The wrist of a robot arm has a fork that turns with the forearm's roll joint and holds the pitch joint between two cheeks. This part is its root. Heights are from the roll joint's output face.

- Output: 35 mm face, 9.97 mm pilot 2 mm high, 3 mm dowel at 10.5 mm radius, four M4 on a 21 mm circle, 45° off it.
- Cheeks: inner faces 47 mm apart. Each has two M3 screws, 18 mm apart and 4 mm up. On the driven cheek, hollow dowels of 5 mm sit round both screws, 3.5 mm deep in this part.
- Stop pin: 4 mm, pointing back, at 24.5 mm radius. Seen from the hand it lies 45° anticlockwise from the dowel, and the driven cheek 90°.
- The pitch motor, 57 mm across, turns about an axis 38 mm up.
- Both joints: 6 N m, 10 at peak.
- Forearm: 57 mm across.

Five a year.

The pitch motor comes down to 38 − 28.5 = 9.5 mm above the output face, so everything has to fit in a flat disc below that. I make it 8 mm thick and 57 mm across, to match the forearm, and mill it from 6061 plate.

Two flats 47 mm apart take the cheeks. Their screws lie halfway up the edge, so a 5 mm dowel seat still has 1.5 mm of metal above and below it. With the dowels 18 mm apart, 10 N m loads each with about 560 N, or 38 MPa on its seat. Only the driven flat has these seats; the other cheek passes no torque.

The M3 threads run 10.5 mm in and stop short of the output screws' holes. Those four screws are sunk, because the motor passes just 1.5 mm above the disc. The pilot and dowel holes are reamed, and the stop pin's hole is a press fit.

The part in build123d (millimetres):

```python
"""Fork base."""

import math
from collections import namedtuple
from functools import cache
from build123d import *

PITCH = {2: 0.4, 2.5: 0.45, 3: 0.5, 4: 0.7, 5: 0.8, 6: 1, 8: 1.25}
CLEAR = {2: 2.4, 2.5: 2.9, 3: 3.4, 4: 4.5, 5: 5.5, 6: 6.6, 8: 9}
SINK = 2.24  # ISO 10642 head over thread
LEAD_IN, REAM_ROOM = 0.3, 0.8  # the chamfer at the mouth of each reamed hole, and how much deeper a blind one is drilled
WRIST = (-251, 22)
Module = namedtuple("Module", "name length head spline pcd gear cup stack motor ratio rated peak stop")  # gear: the spline's two faces; stop: radius, first angle, sweep, depth of its slot
SMALL = Module("Small", length=47, head=57, spline=55, pcd=49, gear=(-13, -17.5), cup=35.6, stack=4, motor=0.11, ratio=80, rated=6, peak=10, stop=(24.5, -55, 200, 1.9))
HOUSING_D = 57
COVER_T = 3
OUTPUT_PCD = 21
PILOT_D = 10
DOWEL_D = 3
STOP_PIN = 4
WRIST_FORK = SMALL.length / 2
FOREARM_END, FOREARM_FLANGE_T, FORK_BASE_T = -162, 8, 8
WRIST_SCREWS = [(34, -9), (34, 9)]
SLEEVE = {3: 5, 4: 6}
SLEEVE_SEAT = 3.5
UP = (0, 0, 1)
DOWN = (0, 0, -1)
REAR = (0, 1, 0)
BELOW = (Align.CENTER, Align.CENTER, Align.MAX)
SIDES = (1, -1)
CUT = Mode.SUBTRACT


def polar(r, angle):
    return r * math.cos(math.radians(angle)), r * math.sin(math.radians(angle))


def bolt_circle(d):
    return [polar(d / 2, 45 + 90 * k) for k in range(4)]


def on(way, points):
    """Places for holes or screws: z points out of the face."""
    return [Plane(p, z_dir=way).location for p in points]


def on_top(z, points):
    return on(UP, [(x, y, z) for x, y in points])


def under(z, points):
    return on(DOWN, [(x, y, z) for x, y in points])


def recess(spots, d, depth):
    with Locations(*spots):
        Cylinder(d / 2, depth, align=BELOW, mode=CUT)


def drill(spots, d, depth):
    recess(spots, d, depth)


def ream(spots, d, depth, blind=False):
    recess(spots, d, depth)
    with Locations(*spots):
        Cone(d / 2, d / 2 + LEAD_IN, LEAD_IN, align=BELOW, mode=CUT)
    if blind:
        recess(spots, round(d - 0.2, 1), depth + REAM_ROOM)


def tap(spots, m, depth, blind=False):
    """A thread at its major diameter; in a blind hole the tap drill goes two pitches further."""
    recess(spots, m, depth)
    if blind:
        recess(spots, round(m - PITCH[m], 1), depth + 2 * PITCH[m])


def countersink(spots, m, depth):
    recess(spots, CLEAR[m], depth)
    with Locations(*spots):
        Cone(CLEAR[m] / 2, SINK * m / 2, (SINK * m - CLEAR[m]) / 2, align=BELOW, mode=CUT)


OUTPUT_SCREWS = bolt_circle(OUTPUT_PCD)
DOWEL_AT = (OUTPUT_PCD / 2, 0)
HOUSING_R = HOUSING_D / 2


def rear_face(size):
    return 1 + COVER_T - size.length


def output_pattern(z, depth, sunk=True, stop=None):
    """The holes of a link that sits on an output flange, from its outer face at z; stop: where its stop pin stands."""
    ream(under(z - depth, [(0, 0)]), PILOT_D, depth)
    ream(under(z - depth, [DOWEL_AT]), DOWEL_D + 0.03, depth)
    countersink(on_top(z, OUTPUT_SCREWS), 4, depth) if sunk else drill(on_top(z, OUTPUT_SCREWS), CLEAR[4], depth)
    if stop:
        ream(under(z - depth, [stop]), STOP_PIN - 0.02, depth)


WRIST_STOP = polar(SMALL.stop[0], SMALL.stop[1] + SMALL.stop[2] / 2)
J4_FACE = FOREARM_END - FOREARM_FLANGE_T + rear_face(SMALL) - WRIST[0]  # from the wrist centre


@cache
def make_fork_base():
    """On the roll joint's output face, z = 0; the cheeks are screwed to its flats."""
    with BuildPart() as base:
        with BuildSketch():
            Circle(HOUSING_R)
            Rectangle(HOUSING_D + 2, 2 * WRIST_FORK, mode=Mode.INTERSECT)
        extrude(amount=FORK_BASE_T)
        output_pattern(FORK_BASE_T, FORK_BASE_T, stop=WRIST_STOP)
        ream(on(REAR, [(y, WRIST_FORK, J4_FACE - x) for x, y in WRIST_SCREWS]), SLEEVE[3] - 0.02, SLEEVE_SEAT, blind=True)
        for s in SIDES:
            tap(on((0, s, 0), [(y, s * WRIST_FORK, J4_FACE - x) for x, y in WRIST_SCREWS]), 3, 10.5, blind=True)
    return base.part


result = make_fork_base()
```
